Enamelled wire in a motor fed by a 230 V class drive must not lie on bare iron. Each of the stator's twelve slots needs its own barrier, 240,000 pieces a year.

- The stack is 23.45 mm long. Measured from the motor's axis, a slot runs from 10.7 to 16.8 mm. It is 1.6 mm wide at the mouth, opens to 3.4 mm at 11.1 mm and to 6.4 mm at its floor, with 0.4 mm corners.
- Plastic end pieces continue the slot for 2.45 mm beyond each end of the stack; the end turns lie on them.
- The way from wire to iron round either end must be at least 2.3 mm.
- Every tenth of a millimetre here costs copper.
- After winding, epoxy resin is cast under vacuum. It fills the slots to their mouths and buries the end turns.
- Temperature: about 110 °C in use, 120 °C once while the stator cures.

The barrier has to be thin, tough and cheap to fold, which points to film. PET 0.125 mm thick is cut on a steel-rule die and creased hot over a form of the slot.

It follows the slot from the tip of one tooth's shoe, round the floor, to the tip of the next. The undersides of the shoes are covered too, and only the mouth stays open for winding, 1.5 mm wide between the film's edges. The film ends at the shoes' tips, so there it is the resin that parts wire from iron.

The length is 28.25 mm, so each end runs 2.4 mm past the stack. With the film's own thickness, the way round the end is 2.5 mm. It stops 0.05 mm below the bed of the end turns, so the wire doesn't catch on its edge.

The wound coil holds it in place. At 110 °C, PET is the part of the insulation to watch, and an ageing test has to confirm it.

The part in FreeCAD (millimetres):

```python
"""Slot liner. It follows the slot from the tip of one shoe to the other's, so that no wire lies on bare iron."""

import math
import FreeCAD as App
import Part
from FreeCAD import Vector

TEETH = 12
LAMINATIONS, LAMINATION_T = 67, 0.35
STACK_L = LAMINATIONS * LAMINATION_T
STATOR_BORE = 20.4
TOOTH_W, SLOT_MOUTH, SHOE_TIP, SHOE_ROOT, SLOT_FLOOR, SLOT_R = 2.5, 1.6, 10.7, 11.1, 16.8, 0.4
LINER_T, LINER_OVER = 0.125, 2.4


def slope(angle):
    return math.tan(math.radians(angle))


def slot_corners():
    """One slot of the stator, about +x, from its mouth round to its mouth."""
    half = 180 / TEETH
    flank = lambda x: x * slope(half) - TOOTH_W / 2 / math.cos(math.radians(half))
    side = [(STATOR_BORE / 2 - 1, SLOT_MOUTH / 2, 0), (SHOE_TIP, SLOT_MOUTH / 2, 0), (SHOE_ROOT, flank(SHOE_ROOT), 0), (SLOT_FLOOR, flank(SLOT_FLOOR), SLOT_R)]
    return [(x, -y, r) for x, y, r in side] + side[::-1]


def liner_side(inset):
    """Edges along the slot wall, moved into the slot by inset, with their first and last points."""
    points = [Vector(x, y, 0) for x, y, r in slot_corners()[1:-1]]
    normals = [Vector(a.y - b.y, b.x - a.x, 0).normalize() for a, b in zip(points, points[1:])]
    first = start = points[0] + normals[0] * inset
    last = points[-1] + normals[-1] * inset
    radius = SLOT_R - inset
    edges = []
    for corner, n1, n2 in zip(points[1:-1], normals, normals[1:]):
        centre = corner + (n1 + n2) * (SLOT_R / (1 + n1.dot(n2)))
        middle = (n1 + n2).normalize()
        arc_start, arc_end = centre - n1 * radius, centre - n2 * radius
        edges.append(Part.LineSegment(start, arc_start).toShape())
        edges.append(Part.Arc(arc_start, centre - middle * radius, arc_end).toShape())
        start = arc_end
    edges.append(Part.LineSegment(start, last).toShape())
    return edges, first, last


outer, outer_first, outer_last = liner_side(0)
inner, inner_first, inner_last = liner_side(LINER_T)
profile = Part.Wire(
    outer
    + [Part.LineSegment(outer_last, inner_last).toShape()]
    + inner[::-1]
    + [Part.LineSegment(inner_first, outer_first).toShape()]
)
liner = Part.Face(profile).extrude(Vector(0, 0, STACK_L + 2 * LINER_OVER))

result = liner
Part.show(result)
```
